Please design the block that carries a wing above the fuselage's core beam in a wind tunnel model. The same piece serves both wings, so we need two a year.

Datum: centre of the beam's top; y runs along the beam. The beam is 96 mm square with round corners, so its top is flat over 83.5 mm. The wing's seat is parallel, 81 mm higher, in a recess of 77 × 111 mm with 8 mm corners, long side along y. Four M8 screws come down from the wing into threads under the beam's top, at x ±26, y ±42. Dowels of 8 mm locate both faces at (26, 24) and (−26, −24).

Six 7 mm leads, six 3 mm leads and two 4 mm hoses drop from the wing within 14 mm of the middle in x and y, and leave along the beam at the +y end.

Worst load: 880 N upward with 150 N m of roll. Indoor air.

The block must hold a wing square and still let a bundle of leads through its middle. I mill it from 7075-T6, 76 × 110 × 81 mm, which leaves 0.5 mm all round in the wing's recess.

A 30 mm slot runs the full height and is open at the +y end. There the leads turn out along the beam. The closed end keeps 30 mm of metal and ties the two 23 mm side walls together.

The screws pass through plain 9 mm holes, with 6.5 mm of metal to the slot. The roll gives 150 / 0.052 / 2 = 1.4 kN per screw and the lift 0.2 kN, which is little for M8.

The two dowel holes go right through, 0.02 mm under size. One drilling holds a pressed dowel at each face, so beam and wing are located from the same axis.

The part in FreeCAD (millimetres):

```python
"""Saddle. Between core and wing, open at one end for the leads"""

import FreeCAD as App
import Part
from FreeCAD import Vector

CLEARANCE = {3: 3.4, 4: 4.5, 5: 5.5, 6: 6.6, 8: 9, 10: 11, 16: 17.5}  # ISO 273, medium
PRESS = 0.02
CORE = 96
SADDLE, SADDLE_TOP, SADDLE_SCREWS, SADDLE_DOWELS, SADDLE_SLOT = (76, 110), 129, (52, 84), [(26, 24), (-26, -24)], 30
DOWN = Vector(0, 0, -1)


def grid(across, along):
    return [(x * across / 2, y * along / 2) for y in (-1, 1) for x in (-1, 1)]


def at(points, z=0):
    return [Vector(x, y, z) for x, y in points]


def drill(shape, places, diameter, depth):
    """Holes from each place down its z."""
    return shape.cut([Part.makeCylinder(diameter / 2, depth, place, DOWN) for place in places])


high = SADDLE_TOP - CORE / 2
width, length = SADDLE
saddle = Part.makeBox(width, length, high, Vector(-width / 2, -length / 2, 0))
saddle = saddle.makeFillet(8, [e for e in saddle.Edges if e.BoundBox.ZLength > high / 2])

# Slot with a round inner end at y = -10, running out through the +y side
r = SADDLE_SLOT / 2
a, b, c, d = at([(-r, 74), (-r, -10), (r, -10), (r, 74)])
slot = Part.Wire([
    Part.LineSegment(a, b).toShape(),
    Part.Arc(b, Vector(0, -10 - r, 0), c).toShape(),
    Part.LineSegment(c, d).toShape(),
    Part.LineSegment(d, a).toShape(),
])
saddle = saddle.cut(Part.Face(slot).extrude(Vector(0, 0, high)))

saddle = drill(saddle, at(grid(*SADDLE_SCREWS), high), CLEARANCE[8], high)
saddle = drill(saddle, at(SADDLE_DOWELS, high), 8 - PRESS, high)

result = saddle
Part.show(result)
```
